This small piece is both the handle and the air inlet of a funnel's lid. The lid is 1 mm stainless sheet with a 9 mm hole at its centre, and the piece is fixed there for good. Above the lid there is 50 mm of free height. Two fingers, often in wet gloves, lift about 1.3 N by it. Air must enter through it while liquid is drawn from the funnel, and users may push in a wad of cotton as a dust filter. Splashes of water or ethanol reach its lower end, and it goes through the autoclave and dry heat at 180 °C with the lid. 2,400 pieces a year.

Grip and vent can share one turned piece of 12 mm 316L bar, bored through at 6 mm. The bore lets in air and holds a cotton wad, and it leaves a 3 mm wall.

The post stands 23 mm above the lid, enough for two gloved fingers. Its top edge has a 1 mm chamfer, since it is touched at every sample.

At the bottom a spigot of 8.7 mm drops into the lid's 9 mm hole and centres the post, while the 12 mm shoulder sits on the sheet and keeps it upright. The spigot is 2 mm long and so stands 1 mm proud under the 1 mm sheet. That ring of metal feeds the weld, which is made from below and leaves the visible side clean.

Everything is cut from one end of the bar in a single set-up.

CAD program (CadQuery, mm):

```python
"""Lid post."""

import cadquery as cq

EDGE = 0.5
POST_D, POST_H = 12, 23
VENT_D = 6
POST_SPIGOT = 8.7
POST_SPIGOT_L = 2

post = (
    cq.Workplane("XY")
    .circle(POST_D / 2)
    .extrude(POST_H)
    .faces(">Z")
    .edges()
    .chamfer(2 * EDGE)
)
spigot = cq.Workplane("XY").circle(POST_SPIGOT / 2).extrude(-POST_SPIGOT_L)
vent = (
    cq.Workplane("XY", origin=(0, 0, -POST_SPIGOT_L))
    .circle(VENT_D / 2)
    .extrude(POST_SPIGOT_L + POST_H)
)

result = post.union(spigot).cut(vent)
```
